- A small box on a robot's deck holds the driving camera. This part closes it from above against spray and dust, to IP65.
- Datum: centre of the box's top face; x across, y backward, in mm.
- The top face is 35 × 38, with its corners cut by 2.
- Its opening is 29 × 26, so the rim is 3 wide at the sides and 6 wide at front and back.
- A flat silicone gasket of the rim's shape, 1 thick, lies between and has to be squeezed to 0.8.
- The workshop opens it with hand tools to reach the camera.
- Load: the gasket's push and light knocks from above.
- Yearly number: 30.

The seal wants an even squeeze of 0.2 mm all round a 35 × 38 mm rim. A flat plate does that, laser-cut from 1.5 mm 6061 aluminium to the outline of the box, so no edge stands out to catch on anything.

The side rims are only 3 mm wide, too narrow for a screw with enough metal on both sides. The four M2 screws therefore go into the 6 mm rims at front and back, at (±13.5, ±15.5), close to the corners. Their holes lie outside the opening, so a strip of gasket seals between each screw and the camera. The heads stand on top of the lid, because a countersink would take most of so thin a sheet.

The model, in CadQuery:

```python
"""Camera lid. The origin lies 37 in front of the centre of the box's top face, and 0.8 above it, at the lid's underside."""

import cadquery as cq

BOX_X = 17.5
BOX_Y = (18, 56)
BOX_EDGE = 2
BOX_LID_T = 1.5
LID_SCREWS = [(x, y) for x in (-13.5, 13.5) for y in (21.5, 52.5)]
THREADS = {2: (0.4, 1.6, 2.4)}

result = (
    cq.Workplane("XY")
    .center(0, sum(BOX_Y) / 2)
    .rect(2 * BOX_X, BOX_Y[1] - BOX_Y[0])
    .extrude(BOX_LID_T)
    .edges("|Z")
    .chamfer(BOX_EDGE)
    .cut(cq.Workplane("XY").pushPoints(LID_SCREWS).circle(THREADS[2][2] / 2).extrude(BOX_LID_T))
)
```
